A holding brake's friction disc has to be locked to the motor shaft in rotation but free to slide a few tenths along it. This hub links the two.
- Torque 2.2 N m, either way; under half a degree of play.
- Shaft: 15.515 mm seat, 8 mm long, with a 4 × 4 × 8 mm key standing 1.5 mm out of it. An 18 mm collar stops the hub at the rear.
- The hub fills 8.8 mm between that collar and an 18.2 mm spacer in front.
- Disc: twelve internal grooves, 2.8 mm wide, 24.1 mm across the lands and 26.5 mm across the groove floors. It is pushed on by hand from the front, and runs near the hub's front end: its toothed part is 2.2 mm thick and starts 0.1 mm behind that end. At the rear its grooves flare by 0.3 mm a side, over 0.3 mm of their length.
- A fixed plate round the hub has a 27.6 mm bore.
- 10,000 a year.

Twelve small teeth, straight along the axis, suit pressing and sintering: the die forms teeth and keyway in one stroke, where cutting them would take minutes. Afterwards the bore is ground to 15.5 mm for a light press on the shaft.

The teeth are 2.7 mm wide, 24 mm across the roots and 26.4 mm over the tips, which leaves 0.6 mm to the fixed plate. In the 2.8 mm grooves they have 0.1 mm of play, or 0.1 / 12.6 rad = 0.45 degrees. The torque puts 2200 / 12.6 = 175 N on the twelve teeth together. Between the hub's taper and the grooves' flare, the disc meets 1.4 mm of full tooth, about 0.6 mm high: 175 / (12 × 1.4 × 0.6) = 17 MPa, a light load.

Since the disc is pushed on by feel, the front 0.6 mm of the teeth tapers to 1.6 mm wide and finds the grooves. A 0.15 mm land where the taper meets the full tooth spares the punch a feather edge; the flare of the disc's grooves then guides the full teeth in.

The keyway is 1.8 mm deep, so the key has 0.3 mm of room above it. It lies under a tooth, and the wall at its corners is about 2.2 mm, falling to 1.7 mm at the front face, where the roots taper too.

The model, in CadQuery:

```python
"""Brake hub."""

import math

import cadquery as cq

LEAD_IN = 0.4
BREAK = 0.2
PRESS_FIT = 0.02
COLLAR_Z = 42.6
KEY_W = 4
HUB_KEYWAY = 1.8
SPLINE_TEETH = 12
SPLINE_ROOT = 24
SPLINE_TIP = 26.4
SPLINE_W = 2.7
BRAKE_HUB_Z = 33.8
BRAKE_HUB_BORE = 15.5
KEYWAY_W = KEY_W - PRESS_FIT


def polar(radius, angle):
    return radius * math.cos(angle), radius * math.sin(angle)


def spline(play=0.0, z=0.0):
    root, tip = SPLINE_ROOT / 2 + play, SPLINE_TIP / 2 + play
    half_w = SPLINE_W / 2 + play
    at_root, at_tip = math.asin(half_w / root), math.asin(half_w / tip)
    pitch = 2 * math.pi / SPLINE_TEETH

    sketch = cq.Workplane("XY", origin=(0, 0, z)).moveTo(*polar(root, -at_root))
    for i in range(SPLINE_TEETH):
        a = i * pitch
        sketch = (
            sketch.lineTo(*polar(tip, a - at_tip))
            .threePointArc(polar(tip, a), polar(tip, a + at_tip))
            .lineTo(*polar(root, a + at_root))
            .threePointArc(polar(root, a + pitch / 2), polar(root, a + pitch - at_root))
        )
    face = cq.Face.makeFromWires(sketch.close().val())
    return face.fillet2D(0.3, face.Vertices()).outerWire()


BRAKE_HUB_L = COLLAR_Z - BRAKE_HUB_Z
HUB_LAND, HUB_LEAD_IN = 0.15, 0.6  # the teeth are pointed at the front; a land spares the punch a feather edge


def hub_bore(bore):
    keyway = (
        cq.Workplane("XY")
        .box(KEYWAY_W, BRAKE_HUB_BORE / 2 + HUB_KEYWAY, 4 * BRAKE_HUB_L, centered=(True, False, True))
        .edges("|Z")
        .fillet(BREAK)
    )
    return cq.Workplane("XY").circle(bore / 2).extrude(2 * BRAKE_HUB_L, both=True).union(keyway)


bore = BRAKE_HUB_BORE

lead_in = cq.Solid.makeLoft([spline(-HUB_LAND - LEAD_IN), spline(-HUB_LAND, HUB_LEAD_IN)], True)

result = (
    cq.Workplane("XY")
    .add(spline(z=HUB_LEAD_IN))
    .toPending()
    .extrude(BRAKE_HUB_L - HUB_LEAD_IN)
    .union(cq.Workplane(obj=lead_in))
    .cut(hub_bore(bore))
)
```
